Inside a robot's hollow wrist, air hoses run along the axis of a greased gear. We need a fixed sleeve that keeps the grease away from them and holds the end of their conduit.

Datum: the pocket floor in the aluminium wrist housing, positive toward the tool.

- A 52 mm bore runs from the floor about 9 mm back to the open air. The sleeve goes in from the tool side, before the gear.
- The conduit ends in a rubber neck, 17 mm long, pushed in from behind. It is slightly over 46 mm across when free, and 46 mm once squeezed in.
- The gear turns round the sleeve at up to 100 rpm. Its face is at +5 mm. It carries a lip seal, 50 x 58 x 4, from +5 to +9 mm, and has a shoulder of 46 mm bore at +14 mm.

Nothing may work loose as the wrist swings. We build 3,000 wrists a year.

The seal lip decides the material: it rubs on the sleeve at π × 0.05 m × 100 / 60 = 0.26 m/s, and the wall under it is thin. I use C45 steel, turned, then ground under the lip and on the press seat, and blackened.

The bore is 46 mm throughout, so it grips the conduit's neck and matches the gear's bore. The nose is 50 mm outside, which gives a wall of 2 mm. It ends at +10 mm, past the seal but 4 mm short of the gear's shoulder.

The rear 9 mm is turned to 52.05 mm and pressed into the 52 mm bore, so no screws are needed. A collar, 56 mm across and 2 mm thick, lands on the pocket floor and sets the depth. It also stops the sleeve from moving back, and stays 3 mm clear of the turning gear.

CAD program (build123d, mm):

```python
"""Wrist bush. z = 0 is its rear end and z points toward the tool, so the pocket floor lies at z = 9.

BUSH_START and POCKET_FLOOR are counted from the axis on which the wrist swings.
"""

import math
from collections import namedtuple
from build123d import *

O = (0, 0)
LEAD_IN = 0.5


def spot(way, level, at=O):
    """The point at a level along an axis; at holds the other two coordinates, in the order x, y, z."""
    point = list(at[:2])
    point.insert("XYZ".index(way[-1]), level)
    return Vector(*point)


def polar(radius, angle, centre=O):
    return centre[0] + radius * math.cos(math.radians(angle)), centre[1] + radius * math.sin(math.radians(angle))


def belt(axis, level, circles, inset=0):
    """The face inside a band laid anticlockwise round circles (a, b, radius); a negative radius is a hollow."""
    circles = [(a, b, r - inset) for a, b, r in circles]
    pairs = list(zip(circles, circles[1:] + circles[:1]))
    normals = [math.degrees(math.atan2(q[1] - p[1], q[0] - p[0]) - math.acos((p[2] - q[2]) / math.dist(p[:2], q[:2]))) for p, q in pairs]
    edges = []
    for k, (p, q) in enumerate(pairs):
        sweep = (normals[k] - normals[k - 1]) % 360 - 360 * (p[2] < 0)
        arc = [spot(axis, level, polar(p[2], normals[k - 1] + sweep * f, p)) for f in (0, 0.5, 1)]
        edges += [Edge.make_three_point_arc(*arc), Edge.make_line(arc[2], spot(axis, level, polar(q[2], normals[k], q)))]
    return Face(Wire(edges))


def slab(axis, shape, low, high, inset=0):
    """A straight extrusion of a belt of circles, or of a sharp polygon."""
    face = belt(axis, low, shape, inset) if len(shape[0]) == 3 else Face(Wire.make_polygon([spot(axis, low, p) for p in shape]))
    return Solid.extrude(face, spot(axis, high - low))


def turned(axis, profile, at=O):
    """A closed profile of (diameter, level), revolved."""
    points = [spot(axis, level, (at[0] + d / 2, at[1])) for d, level in profile]
    return Solid.revolve(Face(Wire.make_polygon(points)), 360, Axis(spot(axis, 0, at), spot(axis, 1)))


Bored = namedtuple("Bored", "way top floor d at fit", defaults=(O, False))
Milled = namedtuple("Milled", "way top floor outline")
TAP_DRILL = {3: 2.5, 4: 3.3, 5: 4.2, 6: 5, 8: 6.8, 10: 8.5, 12: 10.2, 16: 14}
DRILL_POINT = 0.18  # a 140 degree point, in diameters


def sign(way):
    return 1 if way[0] == "+" else -1


def cutters(features):
    """The solids that the features take away."""
    solids = []
    for f in features:
        out = sign(f.way)
        if isinstance(f, Milled):
            solids.append(slab(f.way, f.outline, f.floor, f.top))
            continue
        mouth = [(f.d + 2 * LEAD_IN, f.top), (f.d, f.top - out * LEAD_IN)]
        if isinstance(f, Bored):
            solids.append(turned(f.way, [(0, f.top), *(mouth if f.fit else [(f.d, f.top)]), (f.d, f.floor), (0, f.floor)], f.at))
            continue
        side = [(f.d, f.top), (f.d, f.floor), (0, f.floor)]
        if f.thread:
            core, end = TAP_DRILL[f.d] if f.kind == "tapped" else f.d - 0.2, f.top - out * f.thread
            side = [(f.d, f.top), (f.d, end), (core, end), (core, f.floor), (0, f.floor - out * core * DRILL_POINT)]
        if f.kind == "sunk":
            side[:1] = [(2 * f.d, f.top), (f.d, f.top - out * f.d / 2)]
        solids += [turned(f.way, [(0, f.top), *side], at) for at in f.points]
    return solids


Round = namedtuple("Round", "outside inside grooves", defaults=((), ()))
EDGE_BREAK = 0.4


def stepped(steps, inside=False):
    """The (diameter, z) outline of a row of steps, with a lead-in on each outer corner."""
    points, away = [], 1 if inside else -1
    for k, (d, end) in enumerate(steps):
        start = steps[k - 1][1] if k else 0
        free = [not 0 <= n < len(steps) or away * (steps[n][0] - d) > 3 * EDGE_BREAK for n in (k - 1, k + 1)]
        points += [(d + away * 2 * EDGE_BREAK, start), (d, start + EDGE_BREAK)] if free[0] else [(d, start)]
        points += [(d, end - EDGE_BREAK), (d + away * 2 * EDGE_BREAK, end)] if free[1] else [(d, end)]
    return points


def flank(module, count, thinning, steps):
    """(radius, half angle of the tooth) from root to tip of a 20 degree involute."""
    pitch = module * count / 2
    base, root, tip = pitch * math.cos(math.radians(20)), pitch - 1.25 * module, pitch + module - 0.02
    involute = lambda r: math.tan(math.acos(base / r)) - math.acos(base / r)
    half = lambda r: math.degrees((math.pi * module / 2 - thinning) / (2 * pitch) + involute(pitch) - involute(max(r, base)))
    low = max(base, root)
    return [(r, half(r)) for r in [root] * (root < base) + [low + (tip - low) * k / (steps - 1) for k in range(steps)]]


def gear_outline(teeth):
    side, edges, step = flank(teeth.module, teeth.count, teeth.thinning, 3), [], 360 / teeth.count
    for k in range(teeth.count):
        up, down = ([Vector(*polar(r, k * step + hand * a)) for r, a in side] for hand in (-1, 1))
        for points in (up, down):
            edges += [Edge.make_three_point_arc(*points[-3:])] + [Edge.make_line(*points[:2])] * (len(points) > 3)
        edges += [Edge.make_line(up[-1], down[-1]), Edge.make_line(down[0], polar(side[0][0], (k + 1) * step - side[0][1]))]
    return Wire(edges)


BUSH_SEAL = (50, 58, 4)
BUSH_START = 21
WRIST_BORE = 46
CONDUIT_SOCKET = 52
POCKET_FLOOR = 30
WRIST_BUSH = Round([(CONDUIT_SOCKET + 0.05, POCKET_FLOOR - BUSH_START), (56, 11), (BUSH_SEAL[0], 19)], [(WRIST_BORE, 19)])
shape = WRIST_BUSH
features = ()
teeth = None
keyway = None

length = shape.outside[-1][1]
section = stepped(shape.outside) + (stepped(shape.inside, True) or [(0, 0), (0, length)])[::-1]
with BuildPart() as piece:
    with BuildSketch(Plane.XZ):
        Polygon([(d / 2, z) for d, z in section], align=None)
        for d, start, end in shape.grooves:
            with Locations((d / 2, start)):
                Rectangle(d, end - start, align=Align.MIN, mode=Mode.SUBTRACT)
    revolve(axis=Axis.Z)
    if keyway:
        with BuildSketch():
            Rectangle(keyway[1], keyway[0], align=(Align.MIN, Align.CENTER))
        extrude(amount=length, mode=Mode.SUBTRACT)
    if features:
        add(cutters(features), mode=Mode.SUBTRACT)
    if teeth:
        gaps = Face(Wire.make_circle(teeth.module * (teeth.count / 2 + 2)), [gear_outline(teeth)])
        extrude(Pos(0, 0, teeth.start) * gaps, amount=teeth.end - teeth.start, dir=(0, 0, 1), mode=Mode.SUBTRACT, clean=False)

result = piece.part
```
